On each side of the drone's landing gear a bar joins the front and rear legs. It also carries the spray boom's hinge, and it takes the pull of two rails that tie the left and right legs together.

From the bar's middle:
- Leg fittings: bores of 16.1 mm, from 170.5 to 194.5 mm on each side, closed at the far end. An M4 bolt crosses each at 181.5, and the two bolts are parallel.
- Rail clamps: 16.1 mm bore, 22 mm wide, at 62 mm on each side. They must be free to slide on during assembly.
- Boom clamp: 16.1 mm bore, 25 mm wide, in the middle.

In a 2 g landing at 76 kg each rail pulls with up to 131 N, square to the bar. The legs stand 210 mm from the middle. Expect mud and spray. We build 80 a year.

Rail and boom clamps slide along this bar, and its ends enter bored fittings, so it has to be one plain round section from end to end. A 16 mm tube suits their 16.1 bores.

The rails set the strength. If the legs are taken as simple supports, the bar bends by 131 × (210 − 62) = 19.4 N m. A wall of 1 gives a section modulus of 166 mm³, so the stress is 117 MPa. In 7075-T6 that leaves a factor of about four, and a thicker wall would only add weight.

It is sawn to 389, which fills both leg fittings to their floors. A 4.2 mm hole goes through 13 from each end. Both are drilled in one jig, so that the two legs stand parallel. They lie inside the fittings, away from the most bent part.

Bolts and not adhesive hold the ends, so a bent leg can be changed. The tube is anodised.

The part in FreeCAD (millimetres):

```python
"""Crossbar, along x from one end at x = 0; the bar's middle is at x = 194.5."""

import FreeCAD as App
import Part
from FreeCAD import Vector

TUBE_HOLE = 4.2  # an M4 screw passes a tube
LEG_Y = 210
LEG_D = 25
BAR_D = 16
BAR_WALL = 1
LEG_TEE = (LEG_D, 15.5, 30, 21, BAR_D, 24)
CROSS_BOLT_IN = 13  # from the tube's end: legs and crossbars are bolted in their tees, so that the gear comes apart
CROSSBAR_L = 2 * (LEG_Y - LEG_TEE[1])

CROSSBAR_BOLTS = [CROSS_BOLT_IN, CROSSBAR_L - CROSS_BOLT_IN]
d = BAR_D
wall = BAR_WALL
length = CROSSBAR_L
bolts = CROSSBAR_BOLTS

origin = Vector(0, 0, 0)
along_x = Vector(1, 0, 0)

tube = Part.makeCylinder(d / 2, length, origin, along_x)
tube = tube.cut(Part.makeCylinder(d / 2 - wall, length, origin, along_x))
tube.rotate(origin, along_x, 90)  # turns the seams to the side, clear of the bolt holes
for x in bolts:
    tube = tube.cut(Part.makeCylinder(TUBE_HOLE / 2, d + 2, Vector(x, 0, -d / 2 - 1)))

result = tube
Part.show(result)
```
